A prosthetic hand turns on a spindle in one crossed roller bearing, and this part clamps the bearing's inner ring on the spindle. Measured from the ring's rear face, the spindle has an external M25 x 0.75 thread that ends 3 mm behind it in a shoulder, on which a clutch lining runs. The inner ring is 32.2 mm across and the fixed outer ring begins at 33.2 mm. A fixed wall stands 3.3 mm behind the face, and the bore round this space is 36 mm. A load hanging from the hand pulls the spindle forwards with up to 310 N, all of it through this part. It must be tightened from behind, before the wall is fitted; 300 are made a year.

There are only 3.3 mm between the bearing and a wall that does not turn, so this is a flat ring nut, 3 mm thick. It ends flush with the spindle's shoulder, clear of the clutch lining, and 0.3 mm from the wall.

Its 32 mm diameter covers nearly the whole inner ring but stays 0.6 mm short of the outer one, so it cannot drag on it. Four turns of M25 x 0.75 are ample for 310 N: even half the thread's cylinder, about 115 mm², sees under 3 MPa. Medium threadlocker keeps the nut from working loose, as 0.4 of a turn back would bring it against the wall.

A spanner could grip a hexagon before the wall is fitted, but the flats would need milling and would bare more of the inner ring. Two 1.6 mm holes, 28.4 mm apart, take a pin spanner from behind and leave 0.9 mm of metal to the thread.

I turn it from stainless 303, which needs no coating. Thread and clamping face are cut in one chucking, so that the face pulls the ring up square.

The part in build123d (millimetres):

```python
"""Bearing nut. Z runs forwards along the spindle; the inner ring's rear face is at z = -27."""

from build123d import *

Z = Vector(0, 0, 1)
COARSE = {2: 0.4, 2.5: 0.45, 3: 0.5, 4: 0.7}


def hole(at, along, d, depth, kind="drill", pitch=None, sink=0, through=False):
    """A hole from its mouth. kind: drill, flat (a counterbore), ream or tap; sink: the countersink's diameter."""
    return dict(at=Vector(at), along=Vector(along), d=d, depth=depth, kind=kind, pitch=pitch or COARSE.get(d), sink=sink, through=through)


WRIST_BEARING = (25, 41, 8)
BEARING_Z = (-27, -19)
NUT_Z = -30
BEARING_NUT = [(32, NUT_Z, BEARING_Z[0])], [(WRIST_BEARING[0], NUT_Z, BEARING_Z[0])]
BEARING_NUT_HOLES = [hole((x, 0, NUT_Z), Z, 1.6, BEARING_Z[0] - NUT_Z, through=True) for x in (14.2, -14.2)]


def axis_at(at, along, x_dir=None):
    """A place whose Z runs along a direction."""
    return Plane(origin=at, x_dir=x_dir, z_dir=along).location


def profile(points=(), circles=(), plane=Plane.XZ):
    """A sketch of a polygon and circles ((x, y), radius)."""
    with BuildSketch(plane) as sketch:
        if points:
            area = sum(a[0] * b[1] - a[1] * b[0] for a, b in zip(points, [*points[1:], points[0]]))
            Polygon(*(points if area > 0 else points[::-1]), align=None)
        for centre, radius in circles:
            with Locations(centre):
                Circle(radius)
    return sketch.sketch


def contour(steps, inside=False):
    """The corners (diameter, z) of turned steps, with a lead-in chamfer on each outer edge."""
    sign, points = -1 if inside else 1, []
    for k, (d, start, end) in enumerate(steps):
        for z, way, other in ((start, 1, k - 1), (end, -1, k + 1)):
            drop = sign * (d - steps[other][0]) / 2 if 0 <= other < len(steps) else 1
            c = 0.4 if d > 15 and end - start > 1.5 else 0.2
            points += [(d - 2 * sign * c, z), (d, z + way * c)][::way] if drop > c + 0.05 else [(d, z)]
    return points


def half_section(outside, inside):
    bore = contour(inside, True)[::-1] if inside else [(0, outside[-1][2]), (0, outside[0][1])]
    return profile([(d / 2, z) for d, z in contour(outside) + bore])


def pilot(h):
    """Diameter and depth of the drill that a hole starts with."""
    under, deeper = {"tap": (h["pitch"], 2 * (h["pitch"] or 0)), "ream": (0.2, 0.6)}.get(h["kind"], (0, 0))
    return round((h["d"] - under) * 20) / 20, h["depth"] + (0 if h["through"] else deeper)


def drilled(holes, stock=0):
    """The room that holes take, with countersinks and drill points; stock is left for the reamer."""
    rooms = []
    for h in holes:
        r, (drill, reach) = (h["d"] - stock) / 2, pilot(h)
        points = [(0, 0), *([(h["sink"] / 2, 0), (r, h["sink"] / 2 - r)] if h["sink"] else [(r, 0)]), (r, h["depth"])]
        if reach > h["depth"]:
            points += [(drill / 2, h["depth"]), (drill / 2, reach)]
        points.append((0, reach + (0 if h["through"] or h["kind"] == "flat" else 0.3 * drill)))
        rooms.append(axis_at(h["at"], h["along"]) * Solid.revolve(profile(points).face(), 360, Axis.Z))
    return rooms


with BuildPart() as nut:
    revolve(half_section(BEARING_NUT[0], []), Axis.Z)
    with Locations((0, 0, NUT_Z)):
        Hole(WRIST_BEARING[0] / 2)
    add(drilled(BEARING_NUT_HOLES), mode=Mode.SUBTRACT)

result = nut.part
```
